The moving jaw of a small sample vice, one a year. The vice holds metal strips 1 to 15 mm thick while they are laser-welded just above it, so expect heat and spatter.

The jaw slides in a slot 24 mm wide, 12 mm deep and 80 mm long. The strip stands against the slot's far face. A hand screw comes through the near wall at mid-length, 6 mm below the vice's top. From its tip, the screw's end is 4.5 mm in diameter for 2 mm, then 3 mm in diameter up to 4.5 mm, then 4.5 again up to 6.5 mm, where an M6 thread starts.

The screw presses with about 250 N. When it is turned back, the jaw must come with it, and it must not fall out when the vice is empty.

A 15 mm strip leaves 9 mm of the slot, so the jaw is 8 mm thick. It fills the slot's length and depth, 80 × 12 mm, to grip as much of the strip as it can. Steel C45, milled from flat bar and blackened, stands the spatter.

The screw's end goes into a pocket of 4.7 mm, 6 mm deep, which leaves a 2 mm floor to press on. To make the jaw follow back, two 2 mm pins cross the pocket 2.6 mm either side of the screw's axis and lie in its groove. They clear the 3 mm neck by 0.1 mm each and catch the 4.5 mm tip by 0.65 mm. The groove is 2.5 mm wide, so the screw turns freely, with 0.25 mm of end play between the pocket's floor and the pins.

The pin holes break into the pocket's wall. They are therefore reamed first, while the reamer still has metal all round.

The model, in CadQuery:

```python
"""Vice jaw, lying on the face that grips the strip; the origin is that face's middle. x: along the slot, y: up in the vice, z: along the screw, toward its knob."""

import cadquery as cq

VICE_L = 80
VICE_DEEP = 12
JAW_T = 8
JAW_POCKET = 6
VICE_PILOT = 4.5
VICE_GROOVE = (2, 4.5)
JAW_PIN_D, JAW_PIN_X = 2, 2.6
JAW_PIN_Z = JAW_T - JAW_POCKET + sum(VICE_GROOVE) / 2

flat = (
    cq.Workplane("XY")
    .box(VICE_L, VICE_DEEP, JAW_T, centered=(True, True, False))
    .faces(">Z")
    .workplane()
    .hole(VICE_PILOT + 0.2, JAW_POCKET)
)

pins = (
    cq.Workplane("XZ")
    .pushPoints([(-JAW_PIN_X, JAW_PIN_Z), (JAW_PIN_X, JAW_PIN_Z)])
    .circle(JAW_PIN_D / 2)
    .extrude(VICE_DEEP / 2, both=True)
)

result = flat.cut(pins)
```
